The control panel of a laboratory balance needs a printed face that is pressed with fingers and wiped with 70% ethanol. Origin: centre of the panel; x right, y up the slope; mm.

- Bed in the panel: 192 x 116.6, corner radius 3, depth 0.25. The face should end flush.
- Display glass: 126 x 70, centred at y −5, level with the bed. The picture to be left visible is 116 x 47.5, centred at y 1.
- Touch keys work through the face, on the glass below the picture, with under 3 N.
- A spirit level's cup comes through at (77, 19.1). Its section in the panel is 13.5 wide and 13.9 high.
- Liquid must not enter round the glass.
- 2,000 a year.

A bed 0.25 mm deep has to take film and adhesive together: 0.2 mm film with 0.05 mm of acrylic adhesive over its whole back ends flush. PET takes print, bears ethanol and is thin enough for touch keys to work through it.

The outline is 191.4 x 116 mm, so the film drops into its bed with 0.3 mm all round. The window is cut out, so nothing lies over the picture. Round it the film laps at least 5 mm onto the glass and covers the joint between glass and panel. The adhesive, unbroken on both sides of that joint, keeps liquid out; a film merely laid in would let it creep under. Below the window the lap is 17 mm, and that strip carries the printed keys.

The hole for the cup is a plain circle of 14.2 mm. It leaves about 0.15 mm along the slope, where the upright cup is cut longest, and more across it.

Outline, window and hole are cut in one stroke with a steel-rule die. The narrowest web, beside the hole, is over 11 mm.

The part in CadQuery (millimetres):

```python
"""Overlay. Polyester film, drawn together with its adhesive; the touch keys lie under it, below the window."""

from math import cos, radians
import cadquery as cq

TERMINAL_X, TERMINAL_W, TERMINAL_FRONT, TERMINAL_BACK, TERMINAL_R = -69, 198, -256, -137, 6
SLOPE = 14
WINDOW_W, WINDOW_H, WINDOW_UP, OVERLAY_RIM, OVERLAY_T = 116, 47.5, 1, 3, 0.25
LEVEL_X, LEVEL_Y, LEVEL_D = 8, -178, 13.4
TERMINAL_Y = (TERMINAL_FRONT + TERMINAL_BACK) / 2
TERMINAL_H = (TERMINAL_BACK - TERMINAL_FRONT) / cos(radians(SLOPE))

inset = OVERLAY_RIM + 0.3
window = (
    cq.Workplane("XY")
    .center(0, WINDOW_UP)
    .rect(WINDOW_W, WINDOW_H)
    .extrude(OVERLAY_T)
    .edges("|Z")
    .fillet(1)
)
level = (
    cq.Workplane("XY")
    .center(LEVEL_X - TERMINAL_X, (LEVEL_Y - TERMINAL_Y) / cos(radians(SLOPE)))
    .circle(LEVEL_D / 2 + 0.4)
    .extrude(OVERLAY_T)
)
overlay = (
    cq.Workplane("XY")
    .rect(TERMINAL_W - 2 * inset, TERMINAL_H - 2 * inset)
    .extrude(OVERLAY_T)
    .edges("|Z")
    .fillet(TERMINAL_R - inset)
    .cut(window)
    .cut(level)
)

result = overlay
```
